A yoke joins a bending joint's output to the turning joint beyond it. Origin: bending axis at mid-plane; x points outward, z along the axis; mm.

- Drive hub, face at z = −47: spigot Ø63.96 × 7, twelve M3 threads on Ø74 from 15°, one Ø3 dowel at x = −37.
- Turning hub, centred on x: end Ø79.96 at x = 63.5, bore Ø68, same threads, one Ø3 dowel at y = −37. A clamped ring of 80 × 84 meets the yoke at x = 65.
- Removable idle cheek, seated at z = 44 and x = 57 to 65: six M4 screws at y = ±20, ±29.5 and ±39, a Ø3 dowel at y = 13.5.
- Between them a drum of Ø111 turns ±90°. Its mounting plane lies 60 behind the axis and must be cleared by 2.
- Four loose cables, up to 2.6 thick, run from the turning hub's centre to the idle cheek. A guard 24 wide and 0.5 thick, stuck on the base's inner face, keeps them off the drum.

Torque is 261 N·m at peak, entering on the drive side only. Make twelve a year.

The drum has fittings at both ends, so one side must stay open until it is in. I make the drive cheek and base as one L-shaped piece and leave the idle side to its bolted cheek.

It is milled from a 6061 block. The turning hub's recess and the bore for the drive hub's spigot are cut while the block is solid, and the inside is removed afterwards, so both are made on a stiff piece. The face that the drive hub bears on, at z = −47, is bare only then. It is finished last, in light cuts, with the cheek supported from behind.

- The cheek is 7 mm thick and 90 mm wide. Counterbores 3.2 mm deep leave 3.8 mm under the screw heads.
- The base is 8 mm thick, just enough for M4 threads in its edge with 2 mm on each side.
- A recess Ø80 × 1.5 mm centres the turning hub. The screws are countersunk from inside, clear of the drum.
- The cables lie in a channel 11 mm wide and 5 mm deep. It passes between two countersinks, which start 6.2 mm from its middle.
- Each hub's dowel enters a slot, because its spigot already centres it.

The part in CadQuery (millimetres):

```python
"""Yoke."""

from math import cos, radians, sin
import cadquery as cq

YOKE_FACE = 65  # pitch axis to the yoke's outer face
PITCH = {3: 0.5, 4: 0.7}
CLEAR = {3: 3.4}
SINK = 6.72  # head of an ISO 10642 M3 screw
BREAK = 0.3
SLIP = 0.04
DOWEL_D, DOWEL_FLOAT = 3, 1  # a spigot, journal or first dowel centres; one dowel in a slot clocks
HUB_D = 80
HUB_PCD = 74
CHEEK_R, CHEEK_OUT, CHEEK_IN, CHEEK_BORE = 45, 54, 47, 64
YOKE_T, YOKE_RECESS, YOKE_HOLE, CHANNEL_W, CHANNEL_DEPTH, CHANNEL_R = 8, 1.5, 62, 11, 5, 2.5
YOKE_SIDE_PITCH = 52  # two tapped holes in each flank
IDLE_IN = 44


def polar(r, angle):
    return r * cos(radians(angle)), r * sin(radians(angle))


def ring(pcd, count, start=0.0):
    return [polar(pcd / 2, start + 360 * i / count) for i in range(count)]


def blind_holes(plane, points, d, depth, drill_d, drill_depth):
    """Tapped or reamed holes, each with its drilled end; the plane's normal points out of the metal."""
    tool = (
        cq.Workplane("XZ")
        .polyline([
            (0, 0.5),
            (d / 2, 0.5),
            (d / 2, -depth),
            (drill_d / 2, -depth),
            (drill_d / 2, -drill_depth),
            (0, -drill_depth - 0.3 * drill_d),
        ])
        .close()
        .revolve(360, (0, 0), (0, 1))
        .val()
    )
    return cq.Workplane(plane).pushPoints(points).eachpoint(lambda loc: tool.moved(loc), True)


def tapped_holes(plane, points, d, depth):
    return blind_holes(plane, points, d, depth, d - PITCH[d], depth + 3 * PITCH[d])


def reamed_holes(plane, points, d, depth):
    return blind_holes(plane, points, d, depth, d - 0.2, depth + 1)


HUB_SCREWS = ring(HUB_PCD, 12, 15)  # at 4 kN each their friction carries 265 N m
YOKE_IN = YOKE_FACE - YOKE_T
IDLE_SCREWS = [(YOKE_FACE - YOKE_T / 2, y) for y in (-39, -29.5, -20, 20, 29.5, 39)]
IDLE_DOWELS = [(YOKE_FACE - YOKE_T / 2, 13.5)]

CHEEK_COUNTERBORE = (6, 3.2)
CHEEK_SLOT_DEPTH = 4.5

CHEEK_OUTSIDE = cq.Plane((0, 0, -CHEEK_OUT), (1, 0, 0), (0, 0, -1))
BASE_INSIDE = cq.Plane((YOKE_IN, 0, 0), (0, 1, 0), (-1, 0, 0))
IDLE_EDGE = cq.Plane((0, 0, IDLE_IN), (1, 0, 0), (0, 0, 1))

# cheek, with its bore and dowel slot
cheek = (
    cq.Workplane("XY", origin=(0, 0, -CHEEK_OUT))
    .moveTo(0, CHEEK_R)
    .lineTo(YOKE_FACE, CHEEK_R)
    .lineTo(YOKE_FACE, -CHEEK_R)
    .lineTo(0, -CHEEK_R)
    .threePointArc((-CHEEK_R, 0), (0, CHEEK_R))
    .close()
    .extrude(CHEEK_OUT - CHEEK_IN)
    .copyWorkplane(cq.Workplane("XY", origin=(0, 0, -CHEEK_IN)))
    .pushPoints([(0, 0)])
    .cskHole(CHEEK_BORE, CHEEK_BORE + 2 * BREAK, 90)
    .copyWorkplane(cq.Workplane("XY", origin=(-HUB_PCD / 2, 0, -CHEEK_IN)))
    .slot2D(DOWEL_D + DOWEL_FLOAT, DOWEL_D + SLIP)
    .cutBlind(-CHEEK_SLOT_DEPTH)
    .copyWorkplane(cq.Workplane(CHEEK_OUTSIDE))
    .pushPoints(HUB_SCREWS)
    .cboreHole(CLEAR[3], *CHEEK_COUNTERBORE)
)

# base, with its recess, hole and dowel slot
base = (
    cq.Workplane("XY", origin=(YOKE_IN, 0, -CHEEK_OUT))
    .box(YOKE_T, 2 * CHEEK_R, CHEEK_OUT + IDLE_IN, centered=(False, True, False))
    .copyWorkplane(cq.Workplane("YZ", origin=(YOKE_FACE, 0, 0)))
    .circle(HUB_D / 2)
    .cutBlind(-YOKE_RECESS)
    .faces(">X")
    .edges("%CIRCLE")
    .chamfer(BREAK)
    .copyWorkplane(cq.Workplane("YZ", origin=(YOKE_FACE, 0, 0)))
    .pushPoints([(0, 0)])
    .hole(YOKE_HOLE)
    .copyWorkplane(cq.Workplane("YZ", origin=(YOKE_FACE, -HUB_PCD / 2, 0)))
    .slot2D(DOWEL_D + DOWEL_FLOAT, DOWEL_D + SLIP)
    .cutBlind(-YOKE_T)
    .copyWorkplane(cq.Workplane(BASE_INSIDE))
    .pushPoints(HUB_SCREWS)
    .cskHole(CLEAR[3], SINK, 90)
)

# for the harness
yoke_channel = (
    cq.Workplane("XY", origin=(YOKE_IN, 0, 0))
    .box(2 * CHANNEL_DEPTH, CHANNEL_W, IDLE_IN, centered=(True, True, False))
    .edges("|Z")
    .fillet(CHANNEL_R)
)

yoke = (
    cheek.union(base)
    .cut(yoke_channel)
    .cut(tapped_holes(IDLE_EDGE, IDLE_SCREWS, 4, 9))
    .cut(reamed_holes(IDLE_EDGE, IDLE_DOWELS, DOWEL_D, 5))
)
for s in (1, -1):
    flank = cq.Plane((YOKE_FACE - YOKE_T / 2, s * CHEEK_R, 0), (1, 0, 0), (0, s, 0))
    yoke = yoke.cut(tapped_holes(flank, [(0, YOKE_SIDE_PITCH / 2), (0, -YOKE_SIDE_PITCH / 2)], 3, 6))

result = yoke
```
